- This part holds the rope pulley at the top of a lift's moving column. The rope rises behind the column and comes down in front of it.
- Datum: the front face of the column's box, on its centre line, level with the pulley's axis. Right, as seen from in front, and ahead are positive.
- The rope's two parts hang at 38 left, 30 behind and at 44 right, 30 ahead. Each pulls down with 6.2 kN.
- The pulley is 114 mm in diameter and passes through a window in the box, 80 wide and 124 high, centred 9 left.
- Its hub needs a flat seat 16 mm from the rope's plane, an M12 bolt and two 8 mm pins, 14 above and below the bolt.
- The box has 3 mm aluminium walls. It may be drilled above and below the window, and 12 mm backing bars fit inside.
- A carriage passes in front: fins 61 mm either side of centre, and a wall 45 ahead.
- The column ends 100 above the datum. From 64 above, its end caps and the rope's eye begin 17 ahead.
- Outdoor use; 1,500 a year.

The two rope positions set the pulley 36 degrees askew. Its load of 12.4 kN then lies in the face of the box, only 3 mm off centre, so the fixing screws work mainly in shear.

The mount is one piece of 8 mm S355, laser cut, bent once, drilled and zinc plated. Two arms, 28 mm high, cross the box above and below the window. Each takes three M10 button-head screws, which with their washers end 15.5 mm ahead, 1.5 short of the caps. On average a screw carries about 2.1 kN. A 25 mm spine joins the arms on the left. It covers 18 mm of the window's edge and leaves the rest to the pulley.

The load reaches the arms through this spine, 44 mm left of their middle screws. If all six screws shared it evenly, the spine would bend with 270 N m above and below the tab: 324 MPa, and 355 with the direct 31, which is its yield strength. As the spine gives, the left screws take more, up to about 6.2 kN each. So the spine has no margin on paper, and it needs a load test too.

From the spine a tab 120 mm high bends out at 36 degrees to seat the hub. The rope's plane is 20 mm from the middle of the tab, which twists it with 248 N m: about 100 MPa of shear. Direct shear adds up to 19, which makes about 210 MPa equivalent, against 355. The bend's root will be higher and needs a load test. At 112 mm wide, the mount passes 5 mm inside each fin.

CAD program (FreeCAD, mm):

```python
"""Pulley mount. The origin is the brief's datum: X points right as seen from in front, Z up, and ahead is -Y."""

import math
import FreeCAD as App
import Part
from FreeCAD import Vector

SIDES = (-1, 1)
CLEAR = {6: 6.6, 8: 9, 10: 11, 12: 13}  # clearance holes for bolts
THIN, THICK, HEAVY = 5, 6, 8  # plate
BEND_R = {2: 2, THIN: 5, THICK: 8, HEAVY: 8}  # inner bend radius for each thickness
BEARING_W = 18
COLLAR = 5
HUB_PIN_R = 14
HUB_PIN_HOLE = 8.2
GUARD_T = 2
SEAT_H = GUARD_T + COLLAR
ROPE_H = SEAT_H + BEARING_W / 2
SKEW, SKEW_X, MOUNT_W, MOUNT_SPINE, MOUNT_ARM, MOUNT_TAB, MOUNT_NOSE = 36, 3, 112, 25, 28, 120, 26  # the mount passes 5 inside the carriage's fins
MOUNT_SCREWS_X = (-44, 0, 44)
MOUNT_SCREWS_H = (-84, 84)
MOUNT_SCREWS = [(x, h) for h in MOUNT_SCREWS_H for x in MOUNT_SCREWS_X]
PIN_PAIR = [(0, s * HUB_PIN_R) for s in SIDES]

turn, middle, gap = math.radians(SKEW), ROPE_H + HEAVY / 2, 2 * MOUNT_SCREWS_H[1] - MOUNT_ARM
knee = SKEW_X + (HEAVY / 2 * math.cos(turn) - middle) / math.sin(turn)
miter = HEAVY / 2 * math.tan(turn / 2)


def rounded_plate(x, height, radius):
    """Upright plate centred on x, with its back at Y = 0 and its four corners rounded."""
    box = Part.makeBox(MOUNT_W, HEAVY, height, Vector(x - MOUNT_W / 2, -HEAVY, -height / 2))
    corners = [e for e in box.Edges if abs(e.tangentAt(e.FirstParameter).y) > 0.9]
    return box.makeFillet(radius, corners)


def nearest_edge(shape, point):
    """Edge whose middle is nearest to the point."""
    return min(shape.Edges, key=lambda e: e.CenterOfMass.distanceToPoint(point))


# the pulley's axis is the normal of this plane
axis = Vector(-math.sin(turn), -math.cos(turn), 0)
skew = App.Placement(
    Vector(SKEW_X, 0, 0),
    App.Rotation(Vector(math.cos(turn), -math.sin(turn), 0), Vector(0, 0, 1), axis, "ZXY"),
)
nose = [skew.multVec(Vector(MOUNT_NOSE, -MOUNT_TAB / 2, h)) for h in (ROPE_H, ROPE_H + HEAVY)]

# two arms reach across the box, above and below the window
window = rounded_plate(MOUNT_SPINE, gap, 4)
screw_holes = [
    Part.makeCylinder(CLEAR[10] / 2, HEAVY, Vector(x, 0, h), Vector(0, -1, 0))
    for x, h in MOUNT_SCREWS
]
plate = rounded_plate(0, gap + 2 * MOUNT_ARM, 6).cut(window).cut(screw_holes)

# the bent tab that carries the pulley
bottom = -MOUNT_TAB / 2
profile = Part.makePolygon([
    Vector(-MOUNT_W / 2, 0, bottom),
    Vector(knee + miter, 0, bottom),
    *nose,
    Vector(knee - miter, -HEAVY, bottom),
    Vector(-MOUNT_W / 2, -HEAVY, bottom),
    Vector(-MOUNT_W / 2, 0, bottom),
])
tab = Part.Face(profile).extrude(Vector(0, 0, MOUNT_TAB))
tab = tab.makeFillet(BEND_R[HEAVY], [nearest_edge(tab, Vector(knee - miter, -HEAVY, 0))])
tab = tab.makeFillet(BEND_R[HEAVY] + HEAVY, [nearest_edge(tab, Vector(knee + miter, 0, 0))])
nose_corners = [
    nearest_edge(tab, skew.multVec(Vector(MOUNT_NOSE, s * MOUNT_TAB / 2, middle)))
    for s in SIDES
]
tab = tab.makeFillet(MOUNT_NOSE + 10, nose_corners)

# for the bolt and the two pins of a pulley's hub
hub_holes = [Part.makeCylinder(CLEAR[12] / 2, HEAVY, skew.multVec(Vector(0, 0, ROPE_H)), axis)]
for x, y in PIN_PAIR:
    hub_holes.append(
        Part.makeCylinder(HUB_PIN_HOLE / 2, HEAVY, skew.multVec(Vector(x, y, ROPE_H)), axis)
    )

mount = plate.fuse(tab).removeSplitter().cut(hub_holes)

result = mount
Part.show(result)
```
